The right side of an outdoor robot's hull closes a folded 2 mm shell and carries two wheels and the emergency stop button. Positions are (forward of mid-length, height above ground) in mm: the shell's outline has corners at (±173, 259), (±205, 196), (±205, 84) and (±189, 65), the lower three pairs with 4 mm radii. Wheel mounts at (±160, 102) each have a 29.9 mm spigot and four M5 screws on a 50 mm circle, the first straight above the centre, and bring up to 1.1 kN upward, 50 mm outboard. The button needs a 22.3 mm hole at (0, 215) and has a nut 27 mm across flats; the lid, whose skirt slides down outside with 0.3 mm of play, takes M5 screws at (−140, 0 and 140, 252). An electronics tray rests on 3 mm pins at (±110, 179.5) and is held by M4 screws at (±88, 184). The hull must be splash-tight; 60 are needed a year.

A wheel can bring 1.1 kN × 50 mm = 55 N m into this wall, so I make it 4 mm thick, twice the shell. It is 5052-H32 sheet, which welds well to the folded shell, and the laser cuts the outline and the through holes.

Full thickness isn't needed everywhere. Twelve pockets, 56 × 44 mm and 2 mm deep, are milled into the inner face and save about 155 g. They stay clear of the wheel mounts, and there is none round the stop button, so its nut clamps on the full 4 mm.

Holes of 6.4 mm take closed press-in nuts for the mounts and the lid, so these screws open no path for water. The pins get blind holes 3 mm deep for the same reason. The tray's screws are countersunk from outside; their holes go right through the wall, so they need sealant under the heads. A 0.4 mm chamfer along the top edge leads the lid's skirt on, and the other outer edges are rounded to 3 mm.

The model, in CadQuery:

```python
"""Stop wall. The right side wall, which carries the stop button."""

import math
import cadquery as cq

WHEELBASE, AXLE_Z = 320, 102
SHEET, BEND_R = 2, 2
WALL = 4
WALL_EDGE_R = 3
HULL_L = 410  # the front end repeats the rear's facets
FLOOR_Z, CHIN_Z, KNEE_Z = 65, 84, 196
RIM_Z = 259.1  # under the lid
CHIN_IN, SLOPE = 16, 27
WALL_POCKET, WALL_POCKET_R, WALL_POCKET_DEPTH, WALL_POCKET_PITCH = (56, 44), 6.5, 2, 60
WALL_POCKET_ROWS = ((99, 4), (148, 4), (218, 5))  # height and count, clear of the axle bosses
RIM_LEAD = 0.4  # chamfer that leads the lid's skirt onto the walls
END_Y = HULL_L / 2
TAN = math.tan(math.radians(SLOPE))
RIM_Y = END_Y - (RIM_Z - KNEE_Z) * TAN
STOP_HOLE = 22.3
STOP_Z = 215
LID_SCREW_Y, LID_SCREW_Z = (-140, 0, 140), 252
NUT_SEAT_D, NUT_SEAT_DEPTH = 10, 2  # counterbores for the lid's nuts
PILOT_HOLE = 30
BOSS_PCD = 50
TAB_Y = 88
TRAY_SCREW_Z = 184
REST_AT = (110, 179.5)
REST_HOLE = (3.1, 3)
CLINCH = {3: (4.2, 6.3, 1.5), 4: (5.4, 7.9, 2), 5: (6.4, 8.7, 2)}  # shank, body, height
SINK_D = 9
SINK_HOLE = 4.8


def grid(at, pitch):
    """The corners of a rectangular hole pattern, or its two ends if one pitch is 0."""
    return sorted({(at[0] + i * pitch[0] / 2, at[1] + j * pitch[1] / 2) for i in (-1, 1) for j in (-1, 1)})


def polar(r, angle):
    return r * math.cos(math.radians(angle)), r * math.sin(math.radians(angle))


WALL_POCKETS = [(WALL_POCKET_PITCH * (k - (count - 1) / 2), z) for z, count in WALL_POCKET_ROWS for k in range(count)]
STOP_WALL_POCKETS = [place for place in WALL_POCKETS if math.dist(place, (0, STOP_Z)) > WALL_POCKET[1]]
BOSS_SCREWS = [polar(BOSS_PCD / 2, 90 * k) for k in range(4)]
RESTS = grid((0, REST_AT[1]), (2 * REST_AT[0], 0))
HALF_OUTLINE = [(RIM_Y, RIM_Z), (END_Y, KNEE_Z), (END_Y, CHIN_Z), (END_Y - CHIN_IN, FLOOR_Z)]
HULL_OUTLINE = [(-y, z) for y, z in HALF_OUTLINE] + HALF_OUTLINE[::-1]


def make_side_wall(pockets=WALL_POCKETS):
    axles = [(end * WHEELBASE / 2, AXLE_Z) for end in (-1, 1)]
    boss_screws = [(y + dy, z + dz) for y, z in axles for dy, dz in BOSS_SCREWS]
    lid_screws = [(y, LID_SCREW_Z) for y in LID_SCREW_Y]
    tray_screws = [(end * TAB_Y, TRAY_SCREW_Z) for end in (-1, 1)]

    rim_lead = cq.Workplane("YZ").center(RIM_Z, WALL).polygon(4, 2 * RIM_LEAD).extrude(END_Y, both=True)
    wall_pockets = (
        cq.Workplane("XY")
        .pushPoints(pockets)
        .rect(*WALL_POCKET)
        .extrude(WALL_POCKET_DEPTH)
        .edges("|Z")
        .fillet(WALL_POCKET_R)
    )
    nut_seats = cq.Workplane("XY").pushPoints(lid_screws).circle(NUT_SEAT_D / 2).extrude(NUT_SEAT_DEPTH)
    rest_holes = cq.Workplane("XY").pushPoints(RESTS).circle(REST_HOLE[0] / 2).extrude(REST_HOLE[1])

    return (
        cq.Workplane("XY")
        .polyline(HULL_OUTLINE)
        .close()
        .extrude(WALL)
        .edges("|Z and (not >Y)")
        .fillet(BEND_R + SHEET)
        .faces(">Z")
        .edges("not >Y")
        .fillet(WALL_EDGE_R)
        .cut(rim_lead)
        .cut(wall_pockets)
        .cut(nut_seats)
        .cut(rest_holes)
        .faces(">Z")
        .workplane(origin=(0, 0, WALL))
        .pushPoints(axles)
        .hole(PILOT_HOLE)
        .pushPoints(boss_screws + lid_screws)
        .hole(CLINCH[5][0])
        .pushPoints(tray_screws)
        .cskHole(SINK_HOLE, SINK_D, 90)
    )


result = (
    make_side_wall(STOP_WALL_POCKETS)
    .faces(">Z")
    .workplane(origin=(0, 0, WALL))
    .pushPoints([(0, STOP_Z)])
    .hole(STOP_HOLE)
)
```
